A generator's drawn aluminium lid needs a cross member near each end, to stiffen it and carry its hinge.

Datum: x rearward from the housing's centre plane, z up from the lid's rim, y from the rib's own centre plane.

- Skirts: inner faces at x = -324 and 315. The rear one takes a 6.3 mm tapping screw at z = 21.
- Skin: underside curved to R2,478, highest at x = -72, z = 84. No screws may show through it.
- Hinge rail: lies flat against the rib at y = +15 at one end of the lid and y = -15 at the other. Its 6.3 mm tapping screws sit at z = 28, at x = 0 and 150 on the +15 side, x = 26 and 176 on the -15 side.
- A bulb seal presses up on a flat underside at z = 2.
- Load: 500 N down at mid-length, from a person leaning.
- Damp outdoor air.
- 40,000 a year.

The rib is a beam 639 mm long between two skirts, with a flat underside and a flat flank for a rail on either side. A channel open upward gives all three. I make it of 2 mm galvanised steel, 30 mm wide and about 70 mm high at the middle. The moment is 500 × 639 / 4 = 80 N m; on about 4,100 mm³ that is 20 MPa.

The skin can't take screws, so six flanges of 100 × 18 mm fold outward from the walls and are bonded to it. They are tilted to follow the curve; over 100 mm it departs from flat by only 0.5 mm, which the adhesive fills. Between them the walls stop short of the skin.

An 18 mm wide tab at each end meets the skirts, and the taller rear one has the screw's pilot hole. The floor and walls run on to 4 mm from the skirts, where the tabs' bends begin. Half the load on that lever is 250 × 4 = 1 N m on the tab's 12 mm³, or 83 MPa if the thin skirt lets the tab turn. If they stopped 12 mm short, it would be 250 MPa, while mild galvanised steel can yield below 200. The walls end only 16 mm high and slope up from there, which keeps them clear of the lid's rounded corners. I pierce both walls, each with its own pair of 5 mm rail pilots, so one part serves both ends of the lid. At this volume it is folded in a progressive die; the end tabs follow on a brake, whose punch stands between the walls.

CAD program (CadQuery, mm):

```python
"""Lid rib. x and y are as in the brief, but the lid's rim is at z = 726."""

import math
import cadquery as cq

FRONT_X = -326
WALL_T = 2
LID_T = 2
RIM_Z = 726
LID_TOP = 812
LID_REAR_X = 317
RIB_W = 30
RIB_T = 2
RIB_Z = RIM_Z + WALL_T
RIB_FOOT, RIB_FOOT_X, RIB_SCREW_Z = (100, 18), (-190, 0, 190), RIB_Z + 19  # flanges that are bonded to the lid's skin, and a screw through its rear skirt
RAIL_SCREWS = ([(0, 754), (150, 754)], [(26, 754), (176, 754)])  # of the rail on the +y side, and of the one on the -y side
PILOT = 5


def folded(plane, left, right, left_top, right_top):
    """The section of a bent sheet channel that stands on RIB_Z. The inside radius is one thickness."""
    t, bend = RIB_T, 2 * RIB_T
    return (
        cq.Workplane(plane)
        .moveTo(left, left_top)
        .lineTo(left, RIB_Z + bend)
        .tangentArcPoint((bend, -bend))
        .lineTo(right - bend, RIB_Z)
        .tangentArcPoint((bend, bend))
        .lineTo(right, right_top)
        .lineTo(right - t, right_top)
        .lineTo(right - t, RIB_Z + bend)
        .tangentArcPoint((-t, -t))
        .lineTo(left + bend, RIB_Z + t)
        .tangentArcPoint((-t, t))
        .lineTo(left + t, left_top)
        .close()
    )


def outline(corners):
    """A closed outline across y, with an arc in each corner that gives a radius."""
    path = cq.Workplane("XZ").moveTo(*corners[0][:2])
    for before, corner, after in zip(corners, corners[1:], corners[2:] + corners[:1]):
        if len(corner) == 2:
            path = path.lineTo(*corner)
            continue
        here = cq.Vector(*corner[:2])
        back = (cq.Vector(*before[:2]) - here).normalized()
        on = (cq.Vector(*after[:2]) - here).normalized()
        reach = corner[2] / math.tan(back.getAngle(on) / 2)
        start, end = here + back * reach, here + on * reach
        path = path.lineTo(start.x, start.y).tangentArcPoint((end.x, end.y), relative=False)
    return path.close()


def round_corners(body, thickness, radius):
    """Rounds the corners of a sheet piece's outline, but for those that a bend runs into."""
    on_curves = body.faces("not %PLANE").vertices().vals()
    corners = [
        edge
        for edge in body.edges().vals()
        if abs(edge.Length() - thickness) < 1e-4
        and not any(v.isSame(c) for v in edge.Vertices() for c in on_curves)
    ]
    return body.newObject(corners).fillet(radius)


front, rear, half, (crown, crown_x), (length, width) = FRONT_X + LID_T, LID_REAR_X - LID_T, RIB_W / 2, (2480, -72), RIB_FOOT
# floor and walls reach the tabs' bends; the walls' ends are low, to clear the lid's rounded corners
web = [(front + 4, RIB_Z - 1), (rear - 4, RIB_Z - 1), (rear - 4, 744), (rear - 12, 774, 6), (110, 794, 600), (-90, 801, 600), (-262, 794, 30), (front + 12, 762, 10), (front + 4, 744)]

rib = folded("YZ", -half, half, LID_TOP, LID_TOP).extrude(rear - front).translate((front, 0, 0))
rib = rib.intersect(outline(web).extrude(half, both=True))

# tabs, bonded to the skirts
tabs = folded("XZ", front, rear, RIB_Z + 13, RIB_Z + 30).extrude(half - 3 * RIB_T, both=True)
rib = rib.union(tabs)

flange = (
    cq.Workplane("YZ")
    .moveTo(half + width, 0)
    .lineTo(half + RIB_T, 0)
    .tangentArcPoint((-2 * RIB_T, -2 * RIB_T))
    .lineTo(half - RIB_T, -16)
    .lineTo(half, -16)
    .lineTo(half, -2 * RIB_T)
    .tangentArcPoint((RIB_T, RIB_T))
    .lineTo(half + width, -RIB_T)
    .close()
    .extrude(length / 2, both=True)
)
for x in RIB_FOOT_X:
    chord = (
        cq.Location((crown_x, 0, LID_TOP - crown))
        * cq.Location((0, 0, 0), (0, 1, 0), math.degrees((x - crown_x) / crown))
        * cq.Location((0, 0, math.sqrt((crown - LID_T) ** 2 - (length / 2) ** 2)))
    )
    for side in (flange, flange.mirror("XZ")):
        rib = rib.union(cq.Workplane(obj=side.val().moved(chord)))

rib = rib.cut(cq.Workplane("YZ", origin=(rear - RIB_T, 0, 0)).pushPoints([(0, RIB_SCREW_Z)]).circle(PILOT / 2).extrude(RIB_T))
rib = rib.cut(cq.Workplane("XZ").pushPoints(RAIL_SCREWS[0]).circle(PILOT / 2).extrude(-half))
rib = rib.cut(cq.Workplane("XZ").pushPoints(RAIL_SCREWS[1]).circle(PILOT / 2).extrude(half))

result = round_corners(rib, RIB_T, 2)
```
